The underside of a drone's tail needs a shell that keeps spray and dust off an upright power board, 240 x 92 mm, centred at x = 56 to 59 mm. Positions count from the middle between the rear arm hinges, x rearward and z up: the frame's underside is at z = -32 with M4 threads at (22, ±75), its wall ends at x = 44, and the leg sockets stand outboard of y = ±146 up to x = 26. A radar's lead, 4 mm thick, comes up to the board past the socket on the -y side. An upper shell, 352 mm wide and reaching to x = 145, meets it at z = 34 and has screw bosses at (116, ±28). On each flank, which faces 31° rearward of straight out, a cable duct sits near (98, ±152, 0) with screw bosses at z = ±17, and a 15 mm harness enters there. It stands in sun and mist, and 30,000 are needed a year.

I mould a tub in ASA, for the sun, with walls of 2.4 mm and generous outer radii that keep so thin a shell stiff. Its floor lies at z = -72, which leaves over 20 mm under the board for wires.

At the front the sides are cut away round the leg sockets. Between them the floor runs on as a tongue under the frame, where two wells take M4 screws up into it. Two more wells at the rear hold the upper shell. Each sinks its screw head deep into the tub, so the screws stay short.

Alone, the cut round each leg socket would leave the hollow open to spray, about 38 mm long and 35 mm high beside the tongue and 36 mm wide across the tub, and the board's lower 14 mm hangs below the frame. So a 2.4 mm wall follows each cut, up to z = -32.75 under the frame and z = -25 behind it, where it overlaps the frame by 7 mm. What stays open is a slit of 0.75 mm under the frame, and one of 2.5 mm behind it that runs on up each flank. A 5 mm hole in the floor at (24, 0) drains the tub.

The radar's lead is too thick for the slit behind the frame. It comes in through a notch 5 mm wide and deep in the rim under the frame, at (36, -135), and is laid in there before the tub closes against the frame.

The flanks and the walls round the sockets lean in below the seam, so the tub leaves the mould. Only the duct's openings lie across that direction: a window of 44 x 22 mm for the harness and two 5.4 mm holes on each flank. One slide a side forms all three.

The model, in CadQuery:

```python
"""Tail bottom."""

import math
import cadquery as cq

BOTH = (1, -1)
DRAFT = 1
CLEAR = {3: 3.4, 4: 4.5, 5: 5.5, 6: 6.6}  # ISO 273, medium
PASS = 3.9  # for tapping screws of 3.5
RAIL_PAST = 26
HINGE_Y = 219
FLANGE = 32
WEB_X = 44
WEB = 4
SHELL_SCREW = (22, 75)
REAR_SWING = 54.2
STOP_V = 48
BOOT_U = 17
BOOT_L = 42
SHELL_WALL = 2.4
TAIL_R = 18
SEAM_Z = 34
TAIL_TOP = 69
TAIL_FLOOR = -72
TAIL_X = 145
TAIL_SCREW = (116, 28)
DUCT_SCREW = (30, 17)


def sin(angle):
    return math.sin(math.radians(angle))


def cos(angle):
    return math.cos(math.radians(angle))


def tan(angle):
    return math.tan(math.radians(angle))


def hull(facets, r, inset=0):
    """The body behind all facets (point, outward normal), its edges rounded; inset moves the whole skin inward."""
    kernel = cq.Workplane("XY").box(1000, 1000, 1000)
    for at, normal in facets:
        way = cq.Vector(*normal).normalized()
        kernel = kernel.cut(cq.Solid.makeCylinder(2000, 2000, cq.Vector(*at) - way * r, way))
    grown = kernel.solids().val().shell([], r - inset)
    outside = max(grown.Shells(), key=lambda s: s.BoundingBox().DiagonalLength)
    return cq.Workplane(obj=cq.Solid.makeSolid(outside))


def paired(*facets):
    return [((x, y * s, z), (a, b * s, c)) for (x, y, z), (a, b, c) in facets for s in BOTH]


FRAME_DRAFT = 0.6
MILLED_TO = RAIL_PAST + 1


def flange_top(x):
    """Height of the end frame's cast face."""
    return FLANGE + (MILLED_TO - x) * tan(FRAME_DRAFT)


def sides(at, normal, above, below):
    """Two facets that lean in from the seam, one for the upper shell and one for the lower."""
    return [((*at, SEAM_Z), (*normal, above)), ((*at, SEAM_Z), (*normal, -below))]


DUCT_WALLS = sides((45, 186), (0.52, 0.85), 0.05, 0.05)
TAIL = [
    ((0, 0, TAIL_TOP), (0, 0, 1)),
    ((58, 0, TAIL_TOP), (0.14, 0, 1)),
    ((112, 0, 61), (0.5, 0, 0.87)),
    ((0, 0, TAIL_FLOOR), (0, 0, -1)),
    *sides((6, 0), (-1, 0), 0.08, 0.04),
    *sides((TAIL_X, 0), (1, 0), 0.12, 0.05),
    *paired(
        *DUCT_WALLS,
        *sides((0, 176), (0, 1), 0.03, 0.055),
        ((45, 178, -37), (0.31, 0.51, -0.8)),
        ((40, 112, TAIL_TOP), (0.08, 0.27, 0.96)),
    ),
]


def tail_tub(inset):
    """The skin, cut away round the leg sockets; the inside stays a wall's thickness off the cuts, up to z = -25."""
    tub = hull(TAIL, TAIL_R, inset)
    x0, x1 = -150, WEB_X + 2.5 + inset
    y0, y1 = 136 - inset, 250
    top = inset - 27.4
    depth = top + 90
    grow = 2 * depth * tan(DRAFT)
    for s in BOTH:
        socket = (
            cq.Workplane("XY", origin=((x0 + x1) / 2, s * (y0 + y1) / 2, top))
            .rect(x1 - x0, y1 - y0)
            .workplane(offset=-depth)
            .rect(x1 - x0 + grow, y1 - y0 + grow)
            .loft(ruled=True)
        )
        tub = tub.cut(socket)
    return tub


def shell(body, wells):
    """A closed shell. A well (foot, screw hole) sinks a screw head from below to 3 under its foot."""
    room = body(SHELL_WALL)
    for at, _ in wells:
        room = room.cut(cq.Solid.makeCone(6.5, 6.5 + 125 * tan(DRAFT), 125, cq.Vector(*at), cq.Vector(0, 0, -1)))
    closed = body(0).cut(room)
    for at, d in wells:
        well = (
            cq.Workplane("XZ", origin=at)
            .polyline([(0, 0), (d / 2, 0), (d / 2, -3), (4.5, -3), (6.6, -125), (0, -125)])
            .close()
            .revolve(360, (0, 0, 0), (0, 1, 0))
        )
        closed = closed.cut(well)
    return closed


def duct_seat():
    """On the lower shell's wall: x along it from beside the end of the harness's rubber boot, z outward."""
    at, normal = DUCT_WALLS[1]
    out = cq.Vector(*normal).normalized()
    along = out.cross(cq.Vector(0, 0, 1)).normalized()
    hinge = cq.Plane(cq.Vector(0, HINGE_Y, 0), cq.Vector(cos(REAR_SWING), sin(REAR_SWING), 0), cq.Vector(0, 0, -1))
    mouth = hinge.toWorldCoords((BOOT_U, STOP_V + WEB + BOOT_L, 0)) - along * 7
    mouth = mouth - out * (mouth - cq.Vector(*at)).dot(out)
    return mouth, along, out


def duct_openings():
    """The window for the arm's harness and the holes for the duct's screws, as a slide along y leaves them, with its draft."""
    mouth, along, out = duct_seat()

    def openings(way):
        grow = way * 0.12
        wall = cq.Plane(mouth - out * (SHELL_WALL / 2) + cq.Vector(0, way * 2, 0), along, out)
        window = cq.Workplane(wall).center(32, 0).rect(28, 6).offset2D(8 + grow)
        holes = cq.Workplane(wall).pushPoints([(DUCT_SCREW[0], s * DUCT_SCREW[1]) for s in BOTH]).circle(2.7 + grow)
        return [window.val(), *holes.vals()]

    return [cq.Solid.makeLoft([outer, inner]) for outer, inner in zip(openings(1), openings(-1))]


x, y = SHELL_SCREW
TAIL_WELLS = [
    *[((x, s * y, -(flange_top(x) + 0.06)), CLEAR[4]) for s in BOTH],
    *[((TAIL_SCREW[0], s * TAIL_SCREW[1], SEAM_Z), PASS) for s in BOTH],
]

part = shell(tail_tub, TAIL_WELLS)
part = part.cut(cq.Workplane("XY", origin=(0, 0, SEAM_Z)).rect(800, 800).extrude(200))

# What a lower shell leaves free for the end frame, on which only its wells bear.
low = -flange_top(SHELL_SCREW[0]) - 0.1
rim = low - 0.6
part = part.cut(
    cq.Workplane("YZ", origin=(-150, 0, 0))
    .polyline([(-250, 60), (250, 60), (250, rim), (130, rim), (130, low), (-130, low), (-130, rim), (-250, rim)])
    .close()
    .extrude(150 + WEB_X + 2.5)
)
part = part.cut(cq.Workplane("XY").box(163, 500, 60 - rim, centered=False).translate((-150, -250, rim)))

for opening in duct_openings():
    part = part.cut(cq.Workplane(obj=opening)).cut(cq.Workplane(obj=opening.mirror("XZ")))

# notch for the radar's lead
part = part.cut(
    cq.Workplane("XZ", origin=(36, -130, -31.375)).rect(5, 12.75).extrude(10).edges("|Y").fillet(2.4)
)
# drain
part = part.cut(cq.Workplane("XY", origin=(24, 0, TAIL_FLOOR - 1)).circle(2.5).extrude(10))

result = part
```
